- Holds a boom, a valve plate and the end of an energy chain above a travelling carriage. 24 a year: one for each of two heads, which mirror each other.
- It stands on the outer face of an upright aluminium plate, 15 mm thick and 176 mm high. Datum: this plate's top edge.
- Room on the face: a strip 70 mm wide, between the plate's end and a gearhead.
- The boom is 60 mm wide and 60 mm high, lies square to the plate and rests on the mast's top, 242 mm up. Screws can pass down through it.
- The valve plate, 6 mm thick, is held to one side of the mast by an M6 screw 107 mm up.
- Load: about 15 kg at the top, accelerated at up to 10 m/s².

A welded steel post would do, but the machine needs only two, and a ready anodised T-slot profile needs no welding or paint and adds little moving mass. The 60 × 60 mm section fits the 70 mm strip and matches the boom.

All threads go into its solid parts. Two M8 screws come through the carriage plate into the web between the slots, 110 mm apart. The load of 150 N, about 305 mm above the upper one, gives 46 N·m, or about 420 N on the lower screw and 570 N on the upper. The boom's two M6 screws enter the top end 21 mm either side of the middle, between the hollow core and the outer face.

The M6 hole for the valve plate runs through both sides, so the same mast fits the mirrored head. It is sawn to 450 mm, its ends are brushed, and the holes are drilled and tapped in a jig.

The model, in CadQuery:

```python
"""Mast, upright along z. z = 0 lies 38 mm below the carriage plate's top edge, y = -53 is the plate's outer face, and x = 0 is the gearhead's axis."""

import cadquery as cq


def pair(half, middle=0):
    return [middle - half, middle + half]


PITCH = {3: 0.5, 4: 0.7, 5: 0.8, 6: 1, 8: 1.25, 10: 1.5, 20: 2.5}
EDGE_BREAK = 0.25  # on cut edges; long tubes, profiles and folded sheets are too large for tumbler and mill, and are brushed to it by hand

GUIDE_HEIGHT = 30
STRIP_T = 8
RIDE = STRIP_T + GUIDE_HEIGHT  # from a beam's face to the plate that rides on it
SIDE_T = 15
SIDE_OUT = -RIDE - SIDE_T
VALVE_PLATE = (450, 280, 6)
MAST = 60
MAST_SLOTS = 15
MAST_CORE = 24
MAST_X = -80
MAST_Z = (-170, 280)
MAST_Y = SIDE_OUT - MAST / 2
MAST_VALVES_Z = MAST_Z[1] + MAST - VALVE_PLATE[1]
MAST_BOLT_D = 8
MAST_BOLTS_Z = [5, -105]
BOOM_BOLT_D, BOOM_BOLT_LENGTH = 6, 70
PLATE_MAST_BOLT_D = 6
PLATE_MAST_BOLT_Z = MAST_VALVES_Z + 85


def mast_section():
    """Corners of the T-slot profile 60 x 60 with two slots a side."""
    half, side = MAST / 2, []
    for u in pair(MAST_SLOTS):
        side += [(u - 3, half), (u - 3, half - 2), (u - 5, half - 2), (u - 5, half - 7), (u + 5, half - 7), (u + 5, half - 2), (u + 3, half - 2), (u + 3, half)]
    side = [(1 - half, half), *side, (half - 1, half)]
    return [(u * c + v * s, v * c - u * s) for c, s in ((1, 0), (0, 1), (-1, 0), (0, -1)) for u, v in side]


mast = (
    cq.Workplane("XY", origin=(MAST_X, MAST_Y, MAST_Z[0]))
    .polyline(mast_section())
    .close()
    .moveTo(0, 0)
    .circle(MAST_CORE / 2)
    .extrude(MAST_Z[1] - MAST_Z[0])
    .faces("|Z")
    .edges()
    .chamfer(EDGE_BREAK)
)

mast_holes = (
    cq.Workplane("XZ", origin=(MAST_X, -RIDE, 0))
    .pushPoints([(0, z) for z in MAST_BOLTS_Z])
    .circle(MAST_BOLT_D / 2)
    .extrude(SIDE_T + MAST / 2)
)

boom_holes = (
    cq.Workplane("XY", origin=(MAST_X, MAST_Y, MAST_Z[1] + MAST))
    .pushPoints([(0, y) for y in pair(21)])
    .circle(BOOM_BOLT_D / 2)
    .extrude(-(BOOM_BOLT_LENGTH + 4 * PITCH[BOOM_BOLT_D]))
)

valve_plate_hole = (
    cq.Workplane("YZ", origin=(MAST_X - MAST / 2, MAST_Y, PLATE_MAST_BOLT_Z))
    .circle(PLATE_MAST_BOLT_D / 2)
    .extrude(MAST)
)

result = mast.cut(mast_holes).cut(boom_holes).cut(valve_plate_hole)
```
